The lower end of a pallet stacker's main lift cylinder needs a closing piece that also lets the oil in. It is welded to a barrel of 76 mm outside and 66 mm inside diameter, and stands on a 30 mm seat plate with a 13.5 mm hole on the cylinder's axis; a G1/4 hose fitting enters from the side, 40 mm above the seat, through a 30 mm window. Oil reaches 180 bar on a 60 mm plunger, and a chain fixed to the barrel pulls it upward with up to 25 kN. 300 cylinders are built a year, for use indoors.

I turn it from S355 bar, which welds well to the barrel. It has the barrel's 76 mm diameter and is 55 high, with a 6 mm spigot of 65.7 mm that centres the tube for welding.

The oil presses the foot onto its seat, so a single M12 screw from below only has to locate it. The joint to the barrel does work: 25 kN from the chain, plus 180 bar on the ring between bore and plunger, 10.7 kN. That is 36 kN on a tube wall of 1,115 mm², or 32 MPa. This counts on a weld through the whole 5 mm wall, and as drawn there is no groove for one: foot and tube meet flush and square. So I ask the barrel's designer to bevel the tube's lower end 4 mm at 45 degrees all round, which leaves a 1 mm land on the foot, with the spigot behind the weld. The foot's own shoulder stays square: the same bevel there would end 1 mm above the flat round the oil port, and the weld would run into it.

The G1/4 port is drilled to the axis at 40 mm and meets a 12 mm bore from above. A flat, 20 mm across and 3 deep, gives its seal a true face on the round. The M12 thread is 18 deep, and nearly 10 mm of solid steel stays between its drill hole and the oil.

The model, in build123d:

```python
"""Centre foot."""

from math import radians, sin, tan
from build123d import *

UP = (0, 0, 1)
FORE = (1, 0, 0)
AFT = (-1, 0, 0)
LEFT = (0, 1, 0)
CUT = Mode.SUBTRACT
PITCH = {3: 0.5, 4: 0.7, 5: 0.8, 6: 1, 8: 1.25, 10: 1.5, 12: 1.75, 16: 2}
PORT_D = 13.16
PORT_DEPTH = 12
PORT_DRILL = 11.8
PORT_SPOT = (20, 3)


def facing(at, way, across=None):
    """The place whose z axis points along way."""
    return Plane(at, x_dir=across or (LEFT if abs(way[0]) > 0.99 else Vector(LEFT).cross(Vector(way)) if abs(way[1]) < 0.99 else FORE), z_dir=way).location


STAGE_LIFT = 1550
CENTRE_RAM = dict(rod=60, bore=66, tube=76, thread=78, neck=88, screw=12, bolt=16, seat=140, top=1095, end=1118, stroke=STAGE_LIFT / 2, spare=5)
FOOT_H = 55
FOOT_PORT_Z = 40


def outline(points, plane=Plane.XY):
    """A sketch through corners (u, v) or (u, v, radius)."""
    spots, ends = [Vector(p[:2]) for p in points], []
    for k, p in enumerate(spots):
        radius = points[k][2] if len(points[k]) > 2 else 0
        back, on = (spots[k - 1] - p).normalized(), (spots[(k + 1) % len(spots)] - p).normalized()
        half = radians(back.get_angle(on)) / 2
        ends.append((p + back * radius / tan(half), p + (back + on).normalized() * (radius / sin(half) - radius), p + on * radius / tan(half)) if radius else (p,))
    with BuildSketch(plane) as sketch:
        with BuildLine():
            for k, corner in enumerate(ends):
                Line(ends[k - 1][-1], corner[0])
                if len(corner) > 1:
                    ThreePointArc(*corner)
        make_face()
    return sketch.sketch


def boss(diameter, length, at=(0, 0, 0), way=UP, mode=Mode.ADD):
    with Locations(facing(at, way)):
        Cylinder(diameter / 2, length, align=(Align.CENTER, Align.CENTER, Align.MIN), mode=mode)


def holes(diameter, spots, plane=Plane.XY, depth=None):
    """Holes square to a plane: right through, or depth deep behind it (in front of it, if negative)."""
    with Locations(*[plane.location * Pos(u, v, -(depth or 0) / 2) for u, v in spots]):
        Cylinder(diameter / 2, abs(depth or 5000), mode=CUT)


def tapped(size, spots, plane, depth):
    """Blind threads, with the tap drill three pitches deeper."""
    holes(size, spots, plane, depth)
    holes(round(size - PITCH[size], 1), spots, plane, depth + 3 * PITCH[size] * depth / abs(depth))


def chamfered(profile):
    """A turned profile of (diameter, z) or (diameter, z, chamfer) as plain (radius, z) corners."""
    spots, plain = [Vector(p[0] / 2, p[1]) for p in profile], []
    for k, p in enumerate(spots):
        neighbours = (spots[k - 1], spots[(k + 1) % len(spots)])
        plain += [p + (n - p).normalized() * profile[k][2] for n in neighbours] if len(profile[k]) > 2 else [p]
    return [(p.X, p.Y) for p in plain]


def turned(profile, mode=Mode.ADD):
    revolve(outline(chamfered(profile), Plane.XZ), Axis.Z, mode=mode)


def foot_profile(ram):
    """Its shoulder stays square, clear of the port; the bevel for the weld belongs on the barrel's end."""
    return [(0, 0), (ram["tube"], 0, 1), (ram["tube"], FOOT_H), (ram["bore"] - 0.3, FOOT_H), (ram["bore"] - 0.3, FOOT_H + 6, 1), (12, FOOT_H + 6), (12, FOOT_PORT_Z - 7), (0, FOOT_PORT_Z - 7)]


def oil_port(at, way, reach):
    boss(PORT_D, PORT_DEPTH, at, way, CUT)
    boss(PORT_DRILL, reach, at, way, CUT)


ram = CENTRE_RAM

with BuildPart() as foot:
    turned(foot_profile(ram))
    tapped(ram["screw"], [(0, 0)], Plane.XY, -18)
    spot = ram["tube"] / 2 - PORT_SPOT[1]
    boss(*PORT_SPOT, (spot, 0, FOOT_PORT_Z), FORE, CUT)
    oil_port((spot, 0, FOOT_PORT_Z), AFT, spot)

result = foot.part
```
